A light mast stands on the fork carriage of a pallet truck. This post, one on each side, joins the mast to the carriage's back plate. One design should serve both sides.

For the right-hand one, x is from the centre line, y from the fork face toward the nose, z from the floor:

- Back plate: rear face at y = 6.35, with 11 mm holes at x = 114.3, z = 783 and 887.
- Mast post: 38.1 mm square tube whose inner side is at x = 133.35, centred on y = 25.4, with 9 mm holes across it at z = 1,028 and 1,227. It has cable holes from z = 1,289 up, which must stay open.
- A welded gusset begins at x = 133.55 and ends at z = 880; below it, a rib ends at z = 735.
- A cross plate will be welded between the posts, up to z = 1,268.

Someone pulling on the boom, plus its own weight, loads each post with 220 N m, tipping toward the forks. Indoor use; 600 a year.

Solid 38.1 mm square bar in S235 takes threads anywhere, which a tube would not without inserts. It also fills the space between back plate and mast post exactly, face to face.

The bar runs from z = 750, 15 mm above the rib, to 1,268, level with the cross plate and below the cable holes. Two M10 threads face the back plate and two M8 threads the mast post. All go right through, so the same post, turned half round, fits the other side.

Next to the gusset only 0.2 mm would be left, too little for weld and paint. The foot is therefore milled back by 3 mm over 138 mm, to 8 mm above the gusset's end.

The M10 screws are 104 mm apart, so 220 N m pulls with 2.1 kN. At the upper one, less hole and relief, the bar sees 220 N m / 6,070 mm³ = 36 MPa.

CAD program (OpenSCAD, mm):

```openscad
// Inner post.
// x and y are from the bar's axis, which stands at x = 114.3, y = 25.4 on the right; z is from the floor.
// The outside is toward +x, where its foot is relieved for the gusset; each hole goes through, so that the post serves both sides.

$fn = 96;
eps = 0.01;

BAR = 38.1;
PLATE_SCREW_Z = [783, 887];
INNER_POST_Z = [750, 1268];
POST_RELIEF = [3, 138];  // depth and length, behind the back plate
SIDE_BOLT_Z = [1028, 1227];

// A hole through the bar, along z and centred on the origin.
module through_hole(diameter) {
    cylinder(d = diameter, h = BAR + 2 * eps, center = true);
}

module inner_post() {
    difference() {
        translate([-BAR / 2, -BAR / 2, INNER_POST_Z[0]])
            cube([BAR, BAR, INNER_POST_Z[1] - INNER_POST_Z[0]]);

        translate([BAR / 2 - POST_RELIEF[0], -BAR / 2 - eps, INNER_POST_Z[0] - eps])
            cube([POST_RELIEF[0] + eps, BAR + 2 * eps, POST_RELIEF[1] + eps]);

        for (z = PLATE_SCREW_Z)
            translate([0, 0, z]) rotate([90, 0, 0]) through_hole(10);

        for (z = SIDE_BOLT_Z)
            translate([0, 0, z]) rotate([0, 90, 0]) through_hole(8);
    }
}

inner_post();
```
